A servo's lead leaves through the end wall of its case, and a tug on it must not reach the solder joints inside. Your part guides the lead, holds it and keeps splashes out.

Measure from the middle core's axis at the wall's outer face. The lead is a flat ribbon of three cores, each 1.5 mm across and 1.5 mm apart. The wall is 1.7 mm thick, with a notch 6 mm wide from 2.4 mm below the axis to 1.8 above. The notch is open at the bottom until a cover closes it. Inside, that cover leaves a pocket below its rim, 8 mm wide and 4.2 mm below the axis at its floor. A circuit board begins 1.85 mm behind the wall.

A 0.8 mm seal cord runs along the joint with the cover, centred 0.8 mm inside the wall's outer face, in a groove 1 mm wide and 0.62 deep. It has to cross your part without a break. 20,000 a year.

Nitrile rubber can seal, grip and bend in one moulded piece, and it goes into the open notch before the cover closes.

The neck is 6.2 × 4.4 mm in a 6 × 4.2 mm opening, so it is squeezed 0.2 mm both ways. Outside, a 7.4 × 4.8 mm collar covers the notch's edges. Inside, a 9 × 6.8 mm flange, 1.5 mm thick, stops the part from being pulled out. Its lower edge narrows to a 6.6 mm tongue that hangs 1 mm behind the cover's rim, so the flange holds on all four sides. It clears the board by 0.35 mm.

The three core passages are 1.3 mm for 1.5 mm cores, which gives grip without glue. A 4.3 mm snout tapers from 6.4 × 3.6 to 5.3 × 2.8 mm, so it grows softer toward its end and spreads the lead's bend. The seal's groove continues across the underside of the neck.

The part in CadQuery (millimetres):

```python
"""Strain relief. Its origin lies on the lead's middle core, in the outer face of the end wall."""

import cadquery as cq

BOTTOM_SEAM = 3
SEAL_DEPTH = 0.62
SEAL_WIDTH = 1
SEAL_RIM = 0.3
SOFT_EDGE = 0.25
CASE_WALL = 1.7
NOTCH_W, NOTCH_TOP = 6, 7.2  # for the strain relief
LEAD_Z = 5.4
CORE_D = 1.5
COLLAR_L, COLLAR_W, COLLAR_H = 2, 7.4, 4.8
SNOUT_L, SNOUT_ROOT, SNOUT_TIP = 4.3, (6.4, 3.6), (5.3, 2.8)
KEEPER_L, KEEPER_W, KEEPER_H, KEEPER_TONGUE_W = 1.5, 9, 6.8, 6.6  # flange inside the wall; its tongue lies behind the bottom cover's rim
RELIEF_SQUEEZE, CORE_GRIP_D, CORE_WEB = 0.2, 1.3, 0.6


def rounded_rect(width, height, radius):
    return cq.Sketch().rect(width, height).vertices().fillet(radius).reset()


def core_passage():
    """Tight on each of the ribbon's three cores."""
    return (
        cq.Sketch()
        .rarray(CORE_D, 1, 3, 1)
        .circle(CORE_GRIP_D / 2)
        .reset()
        .rect(2 * CORE_D, CORE_WEB)
        .clean()
    )


collar = (
    cq.Workplane("YZ")
    .placeSketch(rounded_rect(COLLAR_W, COLLAR_H, 0.8))
    .extrude(COLLAR_L)
    .faces(">X")
    .edges()
    .fillet(0.4)
)
snout = (
    cq.Workplane("YZ", origin=(COLLAR_L, 0, 0))
    .placeSketch(
        rounded_rect(*SNOUT_ROOT, 0.9),
        rounded_rect(*SNOUT_TIP, 0.9).moved(cq.Location(cq.Vector(0, 0, SNOUT_L))),
    )
    .loft(ruled=True)
    .faces(">X")
    .edges()
    .fillet(SOFT_EDGE)
)

# Neck, squeezed in the notch, and the flange that keeps it there
neck = cq.Workplane("XY", origin=(-CASE_WALL, 0, BOTTOM_SEAM - LEAD_Z)).box(
    CASE_WALL,
    NOTCH_W + RELIEF_SQUEEZE,
    NOTCH_TOP - BOTTOM_SEAM + RELIEF_SQUEEZE,
    centered=(False, True, False),
)
tongue = (
    cq.Workplane("YZ", origin=(-CASE_WALL, 0, 0))
    .placeSketch(rounded_rect(KEEPER_TONGUE_W, KEEPER_H, 0.5))
    .extrude(-KEEPER_L)
)
flange_h = KEEPER_H / 2 + LEAD_Z - BOTTOM_SEAM
flange = (
    cq.Workplane("YZ", origin=(-CASE_WALL, 0, BOTTOM_SEAM - LEAD_Z + flange_h / 2))
    .placeSketch(rounded_rect(KEEPER_W, flange_h, 0.5))
    .extrude(-KEEPER_L)
)

# The lower seal's groove runs on across the neck
groove = cq.Workplane("XY", origin=(-SEAL_RIM - SEAL_WIDTH, 0, BOTTOM_SEAM - LEAD_Z)).box(
    SEAL_WIDTH, COLLAR_W, SEAL_DEPTH, centered=(False, True, False)
)
cores = cq.Workplane("YZ").placeSketch(core_passage()).extrude(COLLAR_L + SNOUT_L, both=True)

result = (
    collar.union(snout)
    .union(neck)
    .union(tongue.union(flange))
    .cut(groove)
    .cut(cores)
)
```
